- Pushes a car along a conveyor by rolling against the back of its tyre.
- Turns freely on a fixed steel axle of 30 mm, between two collars whose faces are 241 mm apart.
- The axle's middle travels 36 mm above the ribs on which the tyre stands; the roller may not touch them.
- Speed: 0.14 m/s, with the tyre's tread running over the roller at the same speed.
- Load: about 370 N from a rolling car of 2,500 kg. If its brake is on, up to 7.7 kN until the wheel climbs over.
- Water, shampoo and fine grit; nobody greases it.
- Yearly need: 720.

The roller needs a bearing that runs in dirty water without grease. Rolling bearings would need seals that grit wears out, so the whole roller is its own plain bearing. Acetal slides dry on steel and hardly swells in water, as nylon would.

The worst pressure in the bore is 7,700 N / (30 × 240 mm) = 1.1 MPa. Sliding speed there is 0.14 × 15 / 33 = 0.064 m/s. Both are low for acetal.

A larger roller meets the tyre higher up and is harder to climb. The ribs allow a radius of 36 mm, and 33 leaves about 3 mm for wear and chain slack, so the diameter is 66 mm.

The length of 240 mm leaves 0.5 mm at each collar. The bore is 30.5 mm, so that grit washes out and doesn't jam it. It is turned from bar and drilled from both ends, with 1 mm chamfers on the outer edges.

The part in FreeCAD (millimetres):

```python
"""Push roller."""

import FreeCAD as App
import Part
from FreeCAD import Vector

LEAD_IN = 1
ROLLER_D = 66
ROLLER_L = 240
AXLE_D = 30
ROLLER_BORE = AXLE_D + 0.5


def turned(*profile):
    """The solid of a profile (radius, z) about z."""
    points = [Vector(r, 0, z) for r, z in profile]
    face = Part.Face(Part.makePolygon(points + points[:1]))
    return face.revolve(Vector(0, 0, 0), Vector(0, 0, 1), 360)


def shaft_profile(*steps, start=0, bore=0):
    """The profile (radius, z) of falling steps (diameter, length), with a lead-in at each end."""
    z, points = start, []
    for d, length in steps:
        points += [(d / 2, z), (d / 2, z + length)]
        z += length
    first, last = points[0][0], points[-1][0]
    return [(bore / 2, start), (first - LEAD_IN, start), (first, start + LEAD_IN), *points[1:-1], (last, z - LEAD_IN), (last - LEAD_IN, z), (bore / 2, z)]


def roller_profile():
    return shaft_profile((ROLLER_D, ROLLER_L), start=-ROLLER_L / 2, bore=ROLLER_BORE)


result = turned(*roller_profile())
Part.show(result)
```
